Last gear of a small robot's track drive, fixed on the wheel's axle. Axial distances run inward from the axle's collar, in mm.

1. Turns the axle at a quarter of its pinion's speed. The pinion has 12 teeth, module 0.5, 20 degrees, shift +0.3; the centres are 15.05 apart.
2. The pinion's teeth reach from -0.2 to 4.8, where a larger gear begins that this one must not touch.
3. Pressed onto a knurled steel seat, 3.96 diameter and 4 long, until it meets the 5.8 collar.
4. A neighbouring gear leaves 13.7 of radius.
5. Carries 0.9 N m when the wheel is suddenly blocked; normally 0.14 at 30 rpm, greased.
6. 10,000 a year.

A quarter of the speed means 48 teeth. The blocked wheel puts 0.9 / 0.012 = 75 N on a tooth. Over 4 mm of face that is about 100 MPa at the root, more than acetal or nylon stands, so the gear is steel.

For 10,000 a year, pressing and sintering gives finished teeth without cutting. It asks for a shape that a punch can fill and leave, so this is a plain toothed disc, 4 mm thick, with no web or hub. The profile shift of -0.3 matches the pinion's +0.3.

The bore is 3.94 mm, so the 3.96 mm seat is tight even before its knurl bites. The end that meets the collar has a 0.3 mm lead-in to start the press. It finishes in a flat 0.15 mm wide, because a punch with a feather edge would chip.

CAD program (build123d, mm):

```python
"""Output gear. Z runs outward: the inner end is at z = 0, the end that meets the collar at z = 4.
AXLE_IN and OUTPUT_OUT are the places of these ends from the robot's centre plane."""

from math import acos, cos, degrees, pi, radians, sin, tan
from build123d import *

AXLE_D = 3.96
AXLE_IN = 31.3
PRESS = 0.04
LEAD_IN = 0.3
COARSE = 0.5
SHIFT = 0.3
BACKLASH = 0.04
OUTPUT_TEETH = 48
OUTPUT_OUT = 35.3
GEAR_SEAT_D, PUNCH_LAND = AXLE_D - PRESS / 2, 0.15


def polar(r, angle):
    return r * cos(radians(angle)), r * sin(radians(angle))


def at(z):
    return Plane.XY.offset(z)


def discs(places, d, z=0):
    with BuildSketch(at(z)) as sketch:
        with Locations(*places):
            Circle(d / 2)
    return sketch.sketch


def root_radius(module, teeth, shift):
    return module * (teeth / 2 - 1.25 + shift)


def tip_radius(module, teeth, shift):
    return module * (teeth / 2 + 1 + shift)


def gear_outline(module, teeth, shift):
    """Involute teeth of 20 degrees, the first on +X."""
    pressure = radians(20)
    base, root, tip = module * teeth / 2 * cos(pressure), root_radius(module, teeth, shift), tip_radius(module, teeth, shift)
    thick = module * (pi / 2 + 2 * shift * tan(pressure)) - BACKLASH

    def half(r):
        roll = acos(min(base / r, 1))
        return degrees(thick / (module * teeth) + tan(pressure) - pressure - tan(roll) + roll)

    flank = [max(base, root), (max(base, root) + tip) / 2, tip]
    step = 360 / teeth
    with BuildLine() as tooth:
        for way in (-1, 1):
            ThreePointArc(*[polar(r, way * half(r)) for r in flank])
            if base > root:
                Line(polar(root, way * half(base)), polar(base, way * half(base)))
        ThreePointArc(*[polar(tip, way * half(tip)) for way in (-1, 0, 1)])
        ThreePointArc(polar(root, half(root)), polar(root, step / 2), polar(root, step - half(root)))
    return Face(Wire([Rot(0, 0, k * step) * edge for k in range(teeth) for edge in tooth.edges()]))


width = OUTPUT_OUT - AXLE_IN
with BuildPart() as gear:
    extrude(gear_outline(COARSE, OUTPUT_TEETH, -SHIFT), width, dir=(0, 0, 1))
    extrude(discs([(0, 0)], GEAR_SEAT_D), width, mode=Mode.SUBTRACT)
    # the lead-in ends in a flat, so that the punch has no feather edge
    extrude(discs([(0, 0)], GEAR_SEAT_D + 2 * (PUNCH_LAND + LEAD_IN), width), -LEAD_IN, taper=45, mode=Mode.SUBTRACT)

result = gear.part
```
